In the middle of a drone's wing, ahead of the main spar, the thin skins need support. They are 1.15 mm polycarbonate, on a NACA 4413 section with a chord of 487 mm. The spar is a tube of 50 mm, centred 176 mm behind the leading edge. In a 3.8 g pull-up the upper skin is squeezed along the span by 0.5%, and it must not buckle. The two skins also meet edge to edge at the leading edge and need backing there. Ribs stand 107 mm to each side of the centre plane, and dished bolt recesses in the upper skin come to within 95 mm of it. Surfaces reach 50 °C. Every gram counts, and 60 wings are built a year, with one such piece in each.

At 0.5% strain the polycarbonate carries 2,300 × 0.005 = 12 MPa. A sheet this thin buckles at a few MPa if it spans from nose to spar alone, so it needs support all over rather than at a few lines. Foam bonded to it gives that for little mass.

A solid block would be heavier than needed. I mill two flutes into it from below, which leave a flat roof, 4 to 6 mm thick, under the curved upper skin. An 8 mm web between them and another beside the spar stand on the lower skin. The front 20 mm stays solid and backs the seam of the skins. The flutes' upper corners have a 10 mm radius, which suits a ball or round-nosed cutter.

The core is 176 mm long, 88 to each side, so it ends clear of the bolt recesses. Its outside leaves 0.15 mm for adhesive. The buckling load is to be proved on a test wing.

The model, in build123d:

```python
"""Middle nose core."""

import math
from collections import namedtuple
from functools import cache
from build123d import *

SKIN = 1.15
GLUE = 0.15
EDGE = 1
CHORD = 487
WING_FOIL = (0.13, 0.04)  # thickness and camber: NACA 4413
PANEL, TIP_SWEEP, TIP_CHORD = 1560, 24, 356
SPAR_X = 176
SPAR_D = 50
OUTER_SPAR_D = 40
JOINER_D = 44.8
REAR_SPAR_X = 358
REAR_SPAR_D = 20
CORE_BAYS = {"Middle": (-88, 88), "Centre": (138, 953), "Inner": (55, 383), "Outer": (387, 798), "Tip": (1002, 1518)}
CORE_ROOF, CORE_WEB, CORE_NOSE, CORE_R, LEAD_WEB_X = 4, 8, 20, 10, 286
WEB_X = 295
CUT = Mode.SUBTRACT
AFT = (1, 0, 0)
FORE = (-1, 0, 0)


def rounded(points):
    """A face through (x, y) or (x, y, corner radius)."""
    with BuildSketch() as shape:
        Polygon(*[p[:2] for p in points], align=None)
        for x, y, radius in (p for p in points if len(p) > 2):
            fillet(shape.vertices().sort_by_distance((x, y, 0))[0], radius)
    face = shape.face()
    return face if face.normal_at().Z > 0 else -face


Station = namedtuple("Station", "y nose chord foil")


def centre_at(y):
    return Station(y, 0, CHORD, WING_FOIL)


def outer_at(y):
    return Station(y, TIP_SWEEP * y / PANEL, CHORD + (TIP_CHORD - CHORD) * y / PANEL, WING_FOIL)


def height(station, x, side):
    """The upper (1) or lower (-1) surface of a NACA four-digit section at x."""
    (thick, camber), s = station.foil, max(x - station.nose, 0) / station.chord
    half = 5 * thick * (0.2969 * math.sqrt(s) - 0.126 * s - 0.3516 * s**2 + 0.2843 * s**3 - 0.1036 * s**4)
    mean = camber / 0.16 * (0.8 * s - s * s) if s < 0.4 else camber / 0.36 * (0.2 + 0.8 * s - s * s)
    return station.chord * (mean + side * half) + side * EDGE * s


def surface(station, side, inset=0, reach=1, start=0):
    """That surface as a spline from start to reach (parts of the chord), moved inward by inset."""
    points = []
    for k in range(17):
        u = math.sqrt(start) + (math.sqrt(reach) - math.sqrt(start)) * k / 16
        here, ahead = (Vector(x := station.nose + station.chord * v * v, station.y, height(station, x, side)) for v in (u, u + 1e-6))
        way = (ahead - here).normalized() if u else Vector(0, 0, side)
        points.append(here + Vector(way.Z, 0, -way.X) * side * inset)
    return Edge.make_spline(points, parameters=list(range(17)))


def foil_wire(station, inset=0, reach=1):
    upper, lower = (surface(station, side, inset, reach) for side in (1, -1))
    return Wire([upper, Edge.make_line(upper @ 1, lower @ 1), lower])


def foil_body(stations, inset=0, reach=1):
    return Solid.make_loft([foil_wire(s, inset, reach) for s in stations], ruled=len(stations) < 4)


def foil_plug(stations, end_x, inset=SKIN + GLUE):
    """What fills the skins as far back as end_x."""
    return foil_body(stations, inset, 0.9).split(Plane((end_x, 0, 0), z_dir=FORE))


def core_limits(bay, rear):
    """A core's stations, and the x of its front and rear."""
    centre = bay in ("Middle", "Centre")
    spar = {"Inner": JOINER_D, "Outer": OUTER_SPAR_D + 1, "Tip": OUTER_SPAR_D + 1}.get(bay, SPAR_D) / 2 + GLUE
    stations = [(centre_at if centre else outer_at)(y) for y in CORE_BAYS[bay]]
    return (stations, SPAR_X + spar, (REAR_SPAR_X - REAR_SPAR_D / 2 if centre else WEB_X) - GLUE) if rear else (stations, 0, SPAR_X - spar)


def core_flutes(bay, rear):
    """The flutes under a core: for each, at both stations, the (x, z) of its roof's two corners."""
    stations, x0, x1 = core_limits(bay, rear)

    def roofs(station):
        start, end = x0 + CORE_WEB if rear else station.nose + CORE_NOSE, x1 - CORE_WEB
        webs = [LEAD_WEB_X] * (x1 > WEB_X) if rear else [(start + end) / 2]
        corners = [(x, height(station, x, 1) - SKIN - GLUE - CORE_ROOF) for x in (start, *(x + s * CORE_WEB / 2 for x in webs for s in (-1, 1)), end)]
        return list(zip(corners[::2], corners[1::2]))

    return list(zip(*map(roofs, stations)))


@cache
def make_core(bay, rear):
    """Foam under the upper skin, ahead of the main spar or behind it, with webs to the lower one; the nose cores also back the leading edge's seam."""
    stations, x0, x1 = core_limits(bay, rear)
    with BuildPart() as core:
        add(foil_plug(stations, x1))
        if rear:
            split(bisect_by=Plane((x0, 0, 0), z_dir=AFT))
        for flute in core_flutes(bay, rear):
            loft([Plane.XZ.offset(-station.y) * rounded([(a[0], -30), (b[0], -30), (*b, CORE_R), (*a, CORE_R)]) for station, (a, b) in zip(stations, flute)], ruled=True, mode=CUT)
    return core.part


result = make_core('Middle', False)
```
